- Hangs an engraver's milling slide, with its motor and guide rods, from a carriage. 2,000 a year.
- Datum: lead screw axis, and the bracket's top face as height 0.
- Carriage: a vertical face 41 mm behind the axis, M3 screws at ±7.5 mm. At work they sit at heights -15 and -49 mm; for storage at -46 and -80.
- Above: a NEMA 17 motor on loose spacers, four M3 on a 31 mm square. Its 14 mm coupler passes through.
- Below: two guide rods at ±16.5 mm, located by 5.98 mm spigots 1.8 mm long. They must stand parallel.
- Ahead: screw tips on the slide pass 27 mm from the axis.
- Load: 10 N in any horizontal direction at the cutter, 146 mm below the top and 65 mm ahead. Motor and slide weigh about 10 N together, centred some 30 mm ahead.
- Wood dust, handled often, no paint near the rods.

One bent angle joins the horizontal motor face to the vertical carriage face. I cut it by laser from 3 mm stainless 304, which needs no coating, and bend it once with a 4 mm inner radius.

The top leg is 48 mm wide round motor and rods, and narrows to 32 mm at the bend. Its front edge is at 25 mm, 2 mm clear of the passing screws. A 16 mm hole gives the coupler 1 mm all round. The rod holes are reamed to 6 mm, since a laser-cut hole wouldn't hold the spigots true.

Two long slots cover both mounting heights, with the upper ends at the working position. They also make the most stressed section: 25.2 mm of width, 37.8 mm³. A fore-and-aft 10 N, 131 mm below, and the weight, 70 mm ahead, give (1,310 + 700) / 37.8 = 53 MPa. It would yield near 54 N, so a hard jam can bend it. I accept that for light cuts.

The part in build123d (millimetres):

```python
"""Z bracket."""

import math
from build123d import *

M3_HOLE = 3.4
NEMA_PITCH = 31
SHEET_CORNER = 2
BRACKET_T = 3
BRACKET_R = 4
KIT_W, BRACKET_FRONT, BRACKET_NECK, BRACKET_BACK, BRACKET_W, BRACKET_H = 48, 25, 24, 41, 32, 87  # the tips of the slide's screws pass its front edge
BRACKET_SLOT_X = 7.5
BRACKET_SLOT = (-15, -82)
ROD_X = 16.5
SPIGOT_D = 6
COUPLER_WAY = 16
SIDES = (-1, 1)


def square(width, depth=None):
    """The four points of a hole pattern."""
    return [(i * width / 2, j * (depth or width) / 2) for i in SIDES for j in SIDES]


def nema_holes(centre_d):
    """The NEMA 17 face: a bore and four M3 on a 31 square."""
    with BuildSketch() as holes:
        Circle(centre_d / 2)
        with Locations(*square(NEMA_PITCH)):
            Circle(M3_HOLE / 2)
    return holes.sketch


def angle_side(bend_y, end_y, end_z, thick, radius):
    """An angle seen along x: one leg on z = 0 out to end_y, the other at bend_y out to end_z; both are outer faces."""
    sy, sz = math.copysign(thick, end_y - bend_y), math.copysign(thick, end_z)
    with BuildSketch(Plane.YZ) as side:
        Polygon((bend_y, 0), (end_y, 0), (end_y, sz), (bend_y + sy, sz), (bend_y + sy, end_z), (bend_y, end_z), align=None)
        fillet(side.vertices().sort_by_distance((bend_y + sy, sz, 0))[0], radius)
        fillet(side.vertices().sort_by_distance((bend_y, 0, 0))[0], radius + thick)
    return side.sketch


def round_leg_ends(part, end_y, end_z, radius):
    flat = [e for e in part.edges().filter_by(Axis.Z) if abs(e.center().Y - end_y) < 1e-6]
    upright = [e for e in part.edges().filter_by(Axis.Y) if abs(e.center().Z - end_z) < 1e-6]
    return flat + upright, radius


with BuildPart() as bracket:
    extrude(angle_side(BRACKET_BACK, -BRACKET_FRONT, -BRACKET_H, BRACKET_T, BRACKET_R), amount=KIT_W / 2, both=True)
    with BuildSketch():
        right = [(KIT_W / 2, -BRACKET_FRONT), (KIT_W / 2, BRACKET_NECK), (BRACKET_W / 2, BRACKET_NECK + (KIT_W - BRACKET_W) / 2), (BRACKET_W / 2, BRACKET_BACK)]
        Polygon(*right, *[(-x, y) for x, y in right[::-1]], align=None)
    extrude(amount=-BRACKET_H, mode=Mode.INTERSECT)
    fillet(*round_leg_ends(bracket.part, -BRACKET_FRONT, -BRACKET_H, SHEET_CORNER))
    extrude(nema_holes(COUPLER_WAY), amount=-BRACKET_T, mode=Mode.SUBTRACT)
    with GridLocations(2 * ROD_X, 0, 2, 1):
        Hole(SPIGOT_D / 2)
    with BuildSketch(Plane.XZ.offset(-BRACKET_BACK)):
        with Locations(*[(i * BRACKET_SLOT_X, sum(BRACKET_SLOT) / 2) for i in SIDES]):
            SlotCenterToCenter(BRACKET_SLOT[0] - BRACKET_SLOT[1], M3_HOLE, rotation=90)
    extrude(amount=BRACKET_T, mode=Mode.SUBTRACT)

result = bracket.part
```
